In a 35 mm camera, the film's take-up spool and the frame counter are each driven by friction, so that they can slip on the shaft that turns them. One piece, the same in both places, makes that friction.

- Gap between the faces: 0.7 mm in both places.
- At the spool: round a 5.96 mm shaft, between a retaining clip 11 mm across and the spool's flat end, which has a 6 mm bore.
- At the counter: round a 6.3 mm neck, between a nut flange 12.8 mm across and the floor of a recess 13.2 mm across.
- Slip torque: about 10 N mm at this piece's own face.
- At the spool it slips at every frame and all through rewinding, at the counter only when the user sets it; indoors and dry.
- Two per camera, 300 a year.

A friction drive that holds its torque needs a spring with some travel, since a stiff one would change its force with every hundredth of the gap. I use a ring of 0.2 mm stainless spring strip (301), laser cut and bowed to a free height of 1.1 mm. In the 0.7 mm gap it is pressed down by 0.4 mm.

The bore of 6.4 mm passes the larger neck, and the outside of 12 mm stays inside the recess. Taken as a strip 5.6 mm wide on a 12 mm span, it has a rate of about 20 N/mm and gives 8 N. With friction of 0.25 at a radius of 5 mm that makes 10 N mm. The opposite face of the spool or dial is pressed just as hard on its seat, and adds about 7 N mm. The bending stress is about 640 MPa, which hard-rolled 301 carries. The friction value has to be tested.

The model, in CadQuery:

```python
"""Wave washer."""

import cadquery as cq

WAVE_WASHER = (6.4, 12, 0.2, 1.1)
WAVE_R = (WAVE_WASHER[1]**2 / 4 + (WAVE_WASHER[3] - WAVE_WASHER[2])**2) / (2 * (WAVE_WASHER[3] - WAVE_WASHER[2])) - WAVE_WASHER[2]

bore, outside, thick, _ = WAVE_WASHER
ring = (
    cq.Workplane("XY", origin=(0, 0, -1))
    .circle(outside / 2)
    .circle(bore / 2)
    .extrude(3)
)
washer = (
    cq.Workplane("XZ")
    .center(0, WAVE_R + thick)
    .circle(WAVE_R + thick)
    .circle(WAVE_R)
    .extrude(outside, both=True)
    .intersect(ring)
)

result = washer
```
